This is the skeleton of a robot's left hand, 100 a year; it carries 30 N held at y = -35, z = 115, doubled in a hard stop. From the hand's axis, with the back at +y and the wrist's face at z = 22, it takes two M3 screws at x = ±8, y = 2 there; four finger units, 8 mm wide, sit on y = -3.5 at x = -29.25, -9.75, 9.75 and 29.25, each with M2.5 screws 48 and 18 mm behind knuckles at z = 132, 135, 133 and 128. The thumb's hub, 19.6 mm long, swings on a 3 mm pin along z at x = -28, y = -3, centred on z = 58, and its actuator's 2.3 mm eye is pinned at x = 32.5, y = 5, z = 58; a circuit board (M2 at x = ±12, z = 45) and the back cover rest at y = 14, the palm cover at y = -6.5, with M2 screws at x = ±19.5, z = 107 and x = 0, z = 26.

Everything in the hand is placed from this piece, so it is milled from one plate of 7075, and fingers, thumb and wrist keep their positions without adjustment.

Most of it is a plate 3 mm thick and 67 mm wide, which sinks the M2.5 heads under the fingers. At the wrist it grows into a block 32 mm wide and 20.5 mm high for the two M3 threads, and a 6 mm rib carries that stiffness on to z = 48.

Where the rib ends, the plate is about 50 mm wide. The load lies 67 mm further out and 30 mm off the plate, 73 mm away in all. A hard stop gives up to 60 x 73 = 4,400 N mm there, on 50 x 3² / 6 = 75 mm³: 59 MPa, far below what 7075 bears.

Two lugs, 20 mm apart, hold the thumb's pin at both ends, and the plate is cut away between them so that the thumb can swing. A slit lug opposite holds its actuator. Posts of 5.5 mm bring board and back cover to y = 14.

The two fillets in the corners of the cutout are only 1.5 mm. The thumb's hub is 8 x 9 mm across, so its corners reach 6 mm from the pin's axis, and would pass over fillets of 3 mm. They would clear these by only 0.03 mm with the hub centred, and it can slide 0.2 mm either way: the thumb would catch in the last few degrees of opening. Fillets of 1.5 mm end 0.5 mm short of the hub.

CAD program (FreeCAD, mm):

```python
"""Left palm frame. The plate that carries fingers, thumb, board and covers"""

import FreeCAD as App
import Part
from FreeCAD import Vector

PITCHES = {2: 0.4, 2.5: 0.45, 3: 0.5, 4: 0.7, 5: 0.8, 6: 1}
CLEARANCE = {2: 2.2, 2.5: 2.7, 3: 3.4, 4: 4.5, 5: 5.5, 6: 6.6}
SUNK_HEAD = 2.24  # ISO 10642, in thread diameters
CUFF_END_Z = 22
KNUCKLES = {"index": (29.25, 132), "middle": (9.75, 135), "ring": (-9.75, 133), "little": (-29.25, 128)}  # x, z
PLATE_W, PLATE_Y, POST_Y, POST_D = 67, (-6.5, -3.5), 14, 5.5
RIB_W, RIB_Y, RIB_Z = 6, 8, (30, 48)
PLATE_OUTLINE = [(-16, 22), (16, 22), (16, 44), (32, 44), (32, 48), (20, 48), (20, 68), (PLATE_W / 2, 68), (PLATE_W / 2, 119), (7, 123),
                 (-12, 121), (-PLATE_W / 2, 114), (-PLATE_W / 2, 68), (-35.5, 63), (-35.5, 53), (-16, 36)]
COVER_POSTS, BOARD_POSTS, FRAME_SCREWS = ((19.5, 107), (-19.5, 107), (0, 26)), ((12, 45), (-12, 45)), ((8, 2), (-8, 2))
PIN_TIGHT = 1.98
SLOT_W = 2.5
LUG_R = 3
CARRIER_SCREWS = (-48, -18)
SWING_AT = (28, -3, 58)
SWING_TAIL, SWING_LUGS_Z = (-32.5, 5), ((44, 48), (68, 71.5))
UP = (0, 0, 1)


def spun(outline):
    """The solid that an outline of (r, z) sweeps about z."""
    points = [Vector(r, 0, z) for r, z in outline]
    face = Part.Face(Part.makePolygon(points + points[:1]))
    return face.revolve(Vector(0, 0, 0), Vector(0, 0, 1), 360)


def bore(at, along, d, depth, blind=False, tap=0, tap_depth=0, sink=0):
    """A hole that enters a face at `at`: plain, reamed, tapped or countersunk."""
    top, r = -1.5, (tap or d) / 2
    mouth = [(r, top)]
    if sink:
        mouth = [(sink / 2 - top, top), (r, sink / 2 - r)]
    end = [(r, depth + 0.3), (0, depth + 0.3)]
    if blind:
        end = [(d / 2, depth), (0, depth + 0.3 * d)]
        if tap:
            end = [(r, tap_depth), (d / 2, tap_depth)] + end
    cutter = spun([(0, top)] + mouth + end)
    cutter.Placement = App.Placement(Vector(*at), App.Rotation(Vector(0, 0, 1), Vector(*along)))
    return cutter


def tapped(at, along, size, depth, blind=True):
    pitch = PITCHES[size]
    return bore(at, along, size - pitch, depth + 2 * pitch * blind, blind, tap=size, tap_depth=depth)


def countersunk(at, along, size, depth):
    return bore(at, along, CLEARANCE[size], depth, sink=round(SUNK_HEAD * size + 0.04, 1))


def block(x, y, z):
    return Part.makeBox(x[1] - x[0], y[1] - y[0], z[1] - z[0], Vector(x[0], y[0], z[0]))


def edges_along_y(shape):
    return [e for e in shape.Edges if e.BoundBox.XLength < 0.01 and e.BoundBox.ZLength < 0.01]


def palm_frame_holes(hand):
    """hand: 1 for the right one, -1 for the left."""
    (low, high), (swing_x, swing_y, swing_z), (tail_x, tail_y) = PLATE_Y, SWING_AT, SWING_TAIL
    return ([tapped((x, y, CUFF_END_Z), UP, 3, 8, blind=False) for x, y in FRAME_SCREWS]
            + [tapped((hand * x, POST_Y, z), (0, -1, 0), 2, 4.5) for x, z in COVER_POSTS + BOARD_POSTS]
            + [tapped((hand * x, low, z), (0, 1, 0), 2, 4.5) for x, z in COVER_POSTS]
            + [countersunk((hand * x, low, z + u), (0, 1, 0), 2.5, high - low) for x, z in KNUCKLES.values() for u in CARRIER_SCREWS]
            + [bore((hand * swing_x, swing_y, SWING_LUGS_Z[0][0]), UP, 2.98, SWING_LUGS_Z[1][1] - SWING_LUGS_Z[0][0] + 1, blind=True),
               bore((hand * tail_x, tail_y, swing_z - 4), UP, PIN_TIGHT, 8)])


hand = -1

(low, high), (swing_x, swing_y, swing_z), (tail_x, tail_y) = PLATE_Y, SWING_AT, SWING_TAIL
across = lambda a, b: sorted((hand * a, hand * b))

plan = [Vector(hand * x, low, z) for x, z in PLATE_OUTLINE]
frame = Part.Face(Part.makePolygon(plan + plan[:1])).extrude(Vector(0, high - low, 0))
for x, r in ((16, 3), (20, 1.5)):  # those at 20 lie in the thumb's cutout, and end short of its hub
    frame = frame.makeFillet(r, [e for e in edges_along_y(frame)
                                 if abs(abs(e.CenterOfMass.x) - x) < 0.01 and e.CenterOfMass.z > 30])

frame = frame.fuse([
    block((-16, 16), (low, POST_Y), (CUFF_END_Z, RIB_Z[0])),
    block((-RIB_W / 2, RIB_W / 2), (low, RIB_Y), RIB_Z),
]).removeSplitter()
frame = frame.makeFillet(3, [e for e in edges_along_y(frame)
                             if abs(e.CenterOfMass.x) < RIB_W and abs(e.CenterOfMass.z - RIB_Z[0]) < 0.01])

lugs = [block(across(swing_x - 4, swing_x + 4), (low, swing_y + 4), span) for span in SWING_LUGS_Z]
lugs.append(block(across(tail_x - LUG_R, tail_x + LUG_R), (low, tail_y + LUG_R), (swing_z - 4, swing_z + 4)))
frame = frame.fuse(lugs).removeSplitter()
frame = frame.cut(block(across(tail_x - LUG_R, tail_x + LUG_R), (tail_y - LUG_R, POST_Y), (swing_z - SLOT_W / 2, swing_z + SLOT_W / 2)))

posts = [Part.makeCylinder(POST_D / 2, POST_Y - low, Vector(hand * x, low, z), Vector(0, 1, 0)) for x, z in COVER_POSTS + BOARD_POSTS]
frame = frame.fuse(posts).removeSplitter()
frame = frame.cut(palm_frame_holes(hand))

result = frame.removeSplitter()
Part.show(result)
```
